- Job: top half of a pool cleaner's body; closes the turbine chamber, carries hose and handle.
- Datum: joint plane, mid-width, under the axle; x left, y back, z up (mm).
- Lower body: 222 wide, y −97 to 99, notched behind y 38 between x ±83. Half chamber of radius 40, 50 long, axis y 7.
- Through the chamber's walls: rotor collars at y 9.5, radius 6.6 right, 8 left; a lug at y −18.5, radius 6, left.
- Drive shafts cross the sides at y −72.6, 12.7 across; the left swings 5 back.
- Under the shell, left of the chamber: gears as far as x 86, up to z 22.2; a cam of radius 37.5 at y 9.5, x 91 to 98.5; a housing from x 82 out, y −92 to −30, up to z 28.6. Right: gears and a bearing sleeve, up to z 18.2.
- Hose swivel: 40.3 spigot at y −22, resting at z 58.
- Handle: rim at radius 82 about y 1.5, z 8; screws x ±30.5, y 31.5, seats z 55.5; tab 30 wide, y −84.7.
- Front screw: M4 at y −51.
- Behind the wheels stand the lower body's ears, 24 across at y 76, and cheeks, y −26 to 30, up to z 20.5.
- 34 kPa suction in the chamber. Air must escape under water. Sun, chlorine.
- 40,000 a year.

The part closes a suction chamber, yet must flood and stand years of sun. ASA keeps its colour and toughness outdoors, and injection moulding forms shell, chamber roof and hose neck in one piece.

The shell is a barrel of radius 98.5 with 2.5 mm walls, drawn upward. A hollow 16.5 mm deep takes the handle's rim. The chamber roof stands in a well below it. Its flat end walls bend most: their lower edges are free at the joint, and the well's floor holds them 26 mm above it. Taken as a cantilever of that height, a wall sees about 3 × 0.034 × 26² / 2.5² = 11 MPa at 34 kPa. ASA yields at about 40 MPa, so it needs no ribs. The neck has a 41 mm bore, which leaves the spigot 0.35 mm all round.

Bosses at the two rear screws run down to the joint, so the handle's pull goes straight into the lower body. The side walls are open over the drive shafts and behind the wheels. From each wheel opening a slot 4 mm wide at its top rises to just under the crown, where the last air collects. Two 5 mm holes drain the well.

The model, in CadQuery:

```python
"""Upper body."""

import math
import cadquery as cq

DRAFT = 0.6
LEAN = math.tan(math.radians(DRAFT))
WALL = 2.5
SPLIT = 95
HALF_WIDTH = 111
TYRE_R = 102.5
AXLE_Z = TYRE_R - SPLIT
BACKLASH = 0.08
FINE = 0.8
TURBINE_T = 13
TURBINE_SHIFT = 0.55
IDLER_T = 37
DRIVE_T = 44
DRIVE_SHIFT = -0.3
PINION_T = 10
FORWARD_T = 156
SMALL_T = 13
LARGE_T = 43
FORWARD_R = (FORWARD_T - PINION_T) / 2
DRIVE_Y = -math.sqrt(FORWARD_R**2 - AXLE_Z**2)
FRONT_IDLER_Y = DRIVE_Y + FINE * ((DRIVE_T + IDLER_T) / 2 + DRIVE_SHIFT)
IDLER_Y = (FRONT_IDLER_Y + FINE * IDLER_T, FRONT_IDLER_Y)
TURBINE_Y = IDLER_Y[0] + FINE * ((IDLER_T + TURBINE_T) / 2 + TURBINE_SHIFT) - BACKLASH
STACK_Y = TURBINE_Y - (SMALL_T + LARGE_T) / 2
CHAMBER_R, CHAMBER_HALF, CHAMBER_OFFSET = 40, 25, 2.5
CHAMBER_Y = TURBINE_Y - CHAMBER_OFFSET
CHAMBER_OUT = CHAMBER_HALF + WALL
HUB_COLLARS_R, HUB_COLLAR_GAP = (6.6, 8), 0.3  # plain collars that close the holes in the chamber's right and left wall
REAR_Y = 38
NOTCH_HALF = 83
EAR_Y = 76
EAR_D = 24
SLEEVE_D = 12
FRONT_SCREW_Y, REAR_SCREW_X, REAR_SCREW_Y, SCREW_BOSS_D = -51, 30.5, 31.5, 8.6
BARREL_R, BARREL_Y, BARREL_Z, BRIM = 98.5, 1.5, 8, 3.5
SIDE_DRAFT, SHUT_OFF, SCOOP_BLEND = 1, 4, 45
SCOOP = ((11, 106, 25, 1.6, 1.6), (16.5, 98.5, 30, 1.6, 1.6), (22, 91, 35.5, 1.55, 1.5), (27.5, 85.5, 42, 1.45, 1.45), (33, 82.7, 48.5, 1.35, 1.4), (39, 82, 55, 1.35, 1.35),
         (46, 82, 61.5, 1.45, 1.3), (54, 82, 67, 1.55, 1.2), (63, 82, 71, 1.65, 1.15), (73, 82, 73, 1.7, 1.15), (84, 82, 74, 1.7, 1.15), (96, 82, 74, 1.7, 1.15),
         (108, 82, 74, 1.7, 1.15), (120, 82, 73, 1.7, 1.15), (132, 82, 69, 1.7, 1.15), (144, 82, 60, 1.7, 1.2), (156, 82, 45, 1.7, 1.25))
ARCH = ((-32, -1), (-27.5, 68, 30), (47.5, 68, 30), (52, -1))
CHIMNEY_W, CHIMNEY_Z = 4, BARREL_Z + BARREL_R - WALL - 0.4
DRAIN_D, DRAIN_X, DRAIN_Y = 5, 36, -30
WELL, WELL_Z, COLLAR_H = ((20, -58, 8), (48, -28, 14), (54, REAR_Y - 3.4, 4)), 28.5, 3
SEAT_Z = 55.5  # where the handle's bosses stand
TAB_HALF = 15
TAB_T = 1.8
TAB_BARB = 0.7
TAB_Y = -84.7
TAB_Z = 28.5
CONE_Y = -22
NECK_Z = 58
NECK_BORE = 41
NOSE_LOW = (-84.5, 41.5)
LEDGE_HALF = 38.5


def corners(points):
    """A closed wire through points (Vector, radius); each corner with a radius is rounded."""
    ends = []
    for (before, _), (at, radius), (after, _) in zip(points[-1:] + points[:-1], points, points[1:] + points[:1]):
        if not radius:
            ends.append((at,))
            continue
        a, b = (before - at).normalized(), (after - at).normalized()
        half = a.getAngle(b) / 2
        reach = radius / math.tan(half)
        ends.append((at + a * reach, at + (a + b).normalized() * (radius * (1 / math.sin(half) - 1)), at + b * reach))
    edges = []
    for end, following in zip(ends, ends[1:] + ends[:1]):
        if len(end) == 3:
            edges.append(cq.Edge.makeThreePointArc(*end))
        edges.append(cq.Edge.makeLine(end[-1], following[0]))
    return cq.Wire.assembleEdges(edges)


def outline(points, plane="XY", origin=(0, 0, 0)):
    """A polygon with rounded corners, from points (u, v) or (u, v, corner radius), ready to extrude."""
    plane = cq.Plane.named(plane, origin)
    wire = corners([(plane.toWorldCoords((p[0], p[1])), p[2] if len(p) > 2 else 0) for p in points])
    return cq.Workplane(plane).newObject([wire]).toPending()


def span(u0, u1, v0, v1, radius=0):
    """The corners of a rectangle."""
    return (u0, v0, radius), (u1, v0, radius), (u1, v1, radius), (u0, v1, radius)


def polar(radius, degrees, centre=(0, 0)):
    return centre[0] + radius * math.cos(math.radians(degrees)), centre[1] + radius * math.sin(math.radians(degrees))


def both_sides(half):
    """An outline that is symmetric about u = 0, from its one half."""
    return (*half, *((-p[0], *p[1:]) for p in reversed(half) if p[0]))


def inset(points, by):
    """A counter-clockwise outline moved inward."""
    moved = []
    for before, at, after in zip(points[-1:] + points[:-1], points, points[1:] + points[:1]):
        a = cq.Vector(at[0] - before[0], at[1] - before[1], 0).normalized()
        b = cq.Vector(after[0] - at[0], after[1] - at[1], 0).normalized()
        k = by / (1 + a.dot(b))
        radius = max(at[2] - math.copysign(1, a.cross(b).z) * by, 0.8) if len(at) > 2 and at[2] else 0
        moved.append((at[0] - (a.y + b.y) * k, at[1] + (a.x + b.x) * k, radius))
    return tuple(moved)


def taper(points, z, depth, angle=DRAFT):
    """Raises an outline from z with draft: it narrows upward, or widens if the angle is negative."""
    top = inset(points, depth * math.tan(math.radians(angle)))
    wires = [outline(points, "XY", (0, 0, z)).val(), outline(top, "XY", (0, 0, z + depth)).val()]
    return cq.Workplane(obj=cq.Solid.makeLoft(wires, True))


def cone(at, radius, z, depth, angle=DRAFT):
    """A round pin from z, up or down by depth, that narrows along its way, or widens if the angle is negative."""
    height = abs(depth)
    end = radius - height * math.tan(math.radians(angle))
    return cq.Workplane(obj=cq.Solid.makeCone(radius, end, height, cq.Vector(at[0], at[1], z), cq.Vector(0, 0, math.copysign(1, depth))))


def scoop(depth):
    """The hollow round the handle, sunk by depth."""
    sections = []
    for angle, floor, half, run, slant in SCOOP:
        low, high = floor - depth * slant, BARREL_R + 12 - depth * slant
        point = lambda x, r: cq.Vector(x, *polar(r, 180 - angle, (BARREL_Y, BARREL_Z)))
        wide, blend = half + run * (high - low), min(SCOOP_BLEND, 4 * (high - low)) + depth
        sections.append(corners([(point(-wide, high), 0), (point(-half, low), blend), (point(half, low), blend), (point(wide, high), 0)]))
    return cq.Workplane(obj=cq.Solid.makeLoft(sections))


def barrel(depth):
    """The shell's outer form, or what lies depth inside it."""
    r = BARREL_R - depth
    front, rear = (polar(r, a, (BARREL_Y, BARREL_Z)) for a in (180 - SIDE_DRAFT, SIDE_DRAFT))
    flare = front[1] * math.tan(math.radians(SIDE_DRAFT))
    profile = (
        cq.Workplane("YZ", origin=(-120, 0, 0))
        .moveTo(*front)
        .threePointArc((BARREL_Y, BARREL_Z + r), rear)
        .lineTo(rear[0] + flare, 0)
        .lineTo(front[0] - flare, 0)
        .close()
        .extrude(240)
    )
    form = taper(span(depth - HALF_WIDTH, HALF_WIDTH - depth, -120, 120), 0, 120, SIDE_DRAFT).intersect(profile)
    if not depth:
        form = form.edges().filter(lambda e: e.BoundingBox().zlen > BARREL_R / 2).fillet(1.5)
    return form.cut(scoop(depth))


def collar():
    """The rim of the well, which stands up inside the handle."""
    return (
        taper(inset(both_sides(WELL), -WALL - 0.8), WELL_Z + 20, 48)
        .intersect(taper(span(-70, 70, -80, REAR_Y - 14), WELL_Z + 20, 48))
        .intersect(cq.Workplane("YZ", origin=(-70, BARREL_Y, BARREL_Z)).circle(SCOOP[-1][1] + COLLAR_H).extrude(140))
    )


def shell_form(depth):
    """The barrel less its rear notch and the well that the turbine's roof stands in."""
    form = barrel(depth)
    if not depth:
        form = form.union(collar())
    return (
        form
        .cut(taper(inset(span(-NOTCH_HALF, NOTCH_HALF, REAR_Y, 140, 6), -depth), 0, 120, -DRAFT))
        .cut(taper(inset(both_sides(WELL), -depth), WELL_Z - depth, 90, -DRAFT))
    )


def roof(depth):
    """The upper half of the turbine chamber: its outside at depth 0, its room at depth WALL."""
    r, centre, top = CHAMBER_R + WALL - depth, (CHAMBER_Y, 0), WELL_Z - depth
    half = CHAMBER_OUT - depth
    leave = polar(r, 168, centre)
    side = (
        cq.Workplane("YZ", origin=(-half - 2, 0, 0))
        .moveTo(CHAMBER_Y + r, 0)
        .threePointArc(polar(r, 60, centre), (CHAMBER_Y - math.sqrt(r**2 - top**2), top))
        .lineTo(leave[0] + 0.3, top)
        .lineTo(*leave)
        .threePointArc(polar(r, 174, centre), (CHAMBER_Y - r, 0))
        .close()
        .extrude(2 * half + 4)
    )
    # the upright walls get thinner toward the top
    low, high = -1, r + 1
    wedge = (
        cq.Workplane("XZ", origin=(0, 200, 0))
        .polyline([(-half + LEAN * low, low), (half - LEAN * low, low), (half - LEAN * high, high), (-half + LEAN * high, high)])
        .close()
        .extrude(400)
    )
    return side.intersect(wedge)


def shell_openings():
    """What the side walls leave free: the arch with the chimney that lets the air out of the shell, the drive shafts and the lower body's ears."""
    start = (HALF_WIDTH - 6, 0, 0)
    half, foot = CHIMNEY_W / 2, ARCH[1][1] - 8
    wide = half + (CHIMNEY_Z - foot) * math.tan(math.radians(SHUT_OFF))
    chimney = ((BARREL_Y - wide, foot), (BARREL_Y + wide, foot), (BARREL_Y + half, CHIMNEY_Z, 1), (BARREL_Y - half, CHIMNEY_Z, 1))
    shafts = ((DRIVE_Y - 8.6, -1), (DRIVE_Y - 8, 8, 7), (DRIVE_Y + 12.5, 8, 7), (DRIVE_Y + 13.1, -1))
    return (
        outline(ARCH, "YZ", start).extrude(14)
        .union(outline(chimney, "YZ", start).extrude(14))
        .union(outline(shafts, "YZ", start).extrude(14))
        .union(cq.Workplane("YZ", origin=(NOTCH_HALF - 2, EAR_Y, 0)).circle(EAR_D / 2 + 0.2).extrude(HALF_WIDTH - NOTCH_HALF + 10))
        .intersect(taper(span(NOTCH_HALF - 1.2, HALF_WIDTH + 6.5, -120, 120), -1, CHIMNEY_Z + 5, SHUT_OFF))
        .mirror("YZ", union=True)
    )


def outlet():
    """The neck's bore, and its way down into the chamber."""
    ahead = outline(span(-30, 30, -60, CHAMBER_Y - CHAMBER_R + 1.5), "XY", (0, 0, WELL_Z - 10)).extrude(10)
    return cone((0, CONE_Y), NECK_BORE / 2, NECK_Z + 1, -(NECK_Z - WELL_Z + WALL + 2)).cut(ahead)


def tab_slot():
    return taper(span(-TAB_HALF - 0.5, TAB_HALF + 0.5, TAB_Y - 0.1, TAB_Y + TAB_T + TAB_BARB + 0.2), TAB_Z - 2, NOSE_LOW[1] - TAB_Z + 10, -DRAFT)


REAR_SCREWS = ((-REAR_SCREW_X, REAR_SCREW_Y), (REAR_SCREW_X, REAR_SCREW_Y))


def chamber_notches(gap):
    """Where the rotor's pinions leave the chamber, and the room for the reduction shaft's lug."""
    rod = lambda y, radius, x: cq.Workplane("YZ", origin=(x, y, 0)).circle(radius).extrude(10)
    notches = [rod(TURBINE_Y, r + HUB_COLLAR_GAP, side * CHAMBER_OUT - 5) for side, r in zip((-1, 1), HUB_COLLARS_R)]
    return notches + [rod(STACK_Y, SLEEVE_D / 2 + gap, CHAMBER_OUT - 5)]


body = shell_form(0).cut(shell_form(WALL))
# brim over the grille
front = BARREL_Y - BARREL_R
brim = ((front - BRIM, 0), (front + 1, 0), (front + 1, WALL + 2), (front - BRIM + 0.1, WALL - 0.3, 1))
body = body.union(outline(brim, "YZ", (0.3 - HALF_WIDTH, 0, 0)).extrude(2 * (HALF_WIDTH - 0.3)))
# turbine roof, with the wall ahead of it and the outlet neck
body = (
    body.union(roof(0))
    .union(taper(span(-CHAMBER_OUT, CHAMBER_OUT, CHAMBER_Y - CHAMBER_R - WALL, REAR_Y - 1), 0, WELL_Z - 1, -DRAFT))
    .union(cone((0, CONE_Y), NECK_BORE / 2 + WALL, NECK_Z, -(NECK_Z - WELL_Z + 1), -DRAFT))
)
# screw bosses
for at in REAR_SCREWS:
    body = body.union(cone(at, SCREW_BOSS_D / 2 + 0.3, WELL_Z - 1, SEAT_Z - WELL_Z + 1))
for at in (*REAR_SCREWS, (0, FRONT_SCREW_Y)):
    body = body.union(cone(at, SCREW_BOSS_D / 2 + 0.3, WELL_Z - 1, -(WELL_Z - 1)))
for at in (*REAR_SCREWS, (0, FRONT_SCREW_Y)):
    for way in (1, -1):
        body = body.cut(cone(at, 2.3, WELL_Z, way * (WELL_Z + 1), -DRAFT))
# drains in the floor of the well
for at in ((DRAIN_X, DRAIN_Y), (-DRAIN_X, DRAIN_Y)):
    for way in (1, -1):
        body = body.cut(cone(at, DRAIN_D / 2, WELL_Z - WALL / 2, way * WALL, -DRAFT))
body = body.cut(roof(WALL)).cut(outlet())
for notch in chamber_notches(0.2):
    body = body.cut(notch)
body = body.cut(shell_openings())
# seat of the handle: a step in the rear wall, and a slot with a catch bar for its tab
body = (
    body.cut(taper(span(-LEDGE_HALF - 3, LEDGE_HALF + 3, REAR_Y - 6, REAR_Y + 2), SEAT_Z, 40, -2))
    .union(taper(span(-TAB_HALF - 2, TAB_HALF + 2, TAB_Y - 2.2, TAB_Y), TAB_Z, NOSE_LOW[1] - TAB_Z - 2, -DRAFT))
    .cut(tab_slot())
)

result = body
```
